This screw clamps one end of a sliding bar to its track, by being pulled upwards. Two per fixture, 6,000 a year.

Heights are from the track's top, where the bar lies. The track is a slot 9 mm wide between lips 4 mm thick. Under the lips the space is 14 mm wide, and it is open below for a 4 mm hex key. A 16 mm opening at the track's end lets the screw in from above.

Going up, the screw passes 5.3 mm holes in the bar's floor and in a spring plate. It ends in an M5 cross thread through a 7.9 mm pin, whose centre is 9.85 mm up when locked. The screw mustn't stand out above the pin.

A cam with 0.57 mm of lift pulls the pin up to clamp with 330 N. Turning the screw sets that grip in steps finer than 0.1 mm. A nylon-tipped M4 screw in the pin presses on its thread and keeps it set. It slides along the track ten times a day, in sawdust.

The head has to pass the 16 mm opening and still catch both lips, so it is 13 mm wide and overlaps each lip by 2 mm. It is 3 mm thick.

Above it a neck of 8.5 mm guides the screw in the 9 mm slot. The neck is 3 mm long, 1 mm less than the lips, so it never touches the bar and the whole pull goes into the lips.

The M5 shank ends 17.5 mm above the head's upper face, which is 13.5 mm above the track and just under the pin's top at 13.8 mm. The last 10 mm is threaded and nearly fills the pin. At 0.8 mm pitch an eighth of a turn moves the head 0.1 mm, so smaller turns give finer steps.

The 4 mm socket goes through the head's full 3 mm. Stainless 304 stays smooth where it slides. The screw is cold headed with a rolled thread, and both ends are chamfered 0.5 mm.

The model, in CadQuery:

```python
"""Track screw, head down. z = 0 is the head's upper face, 4 mm below the track's top when locked."""

import math

import cadquery as cq

BREAK = 0.5  # chamfer on both ends
KEY, SOCKET_DEPTH = 4, 3  # for the hex key, across flats
M5 = 5
SCREW_L = 17.5
SCREW_HEAD = 13
SCREW_HEAD_T = 3
SCREW_NECK = 8.5
SCREW_NECK_L = 3

screw = (
    cq.Workplane("XY")
    .circle(SCREW_HEAD / 2)
    .extrude(-SCREW_HEAD_T)
    .faces(">Z")
    .workplane()
    .circle(SCREW_NECK / 2)
    .extrude(SCREW_NECK_L)
    .faces(">Z")
    .workplane()
    .circle(M5 / 2)
    .extrude(SCREW_L - SCREW_NECK_L)
    .faces("<Z or >Z")
    .edges()
    .chamfer(BREAK)
)

socket = (
    cq.Workplane("XY", origin=(0, 0, -SCREW_HEAD_T))
    .polygon(6, KEY / math.cos(math.pi / 6))
    .extrude(SOCKET_DEPTH)
)

result = screw.cut(socket)
```
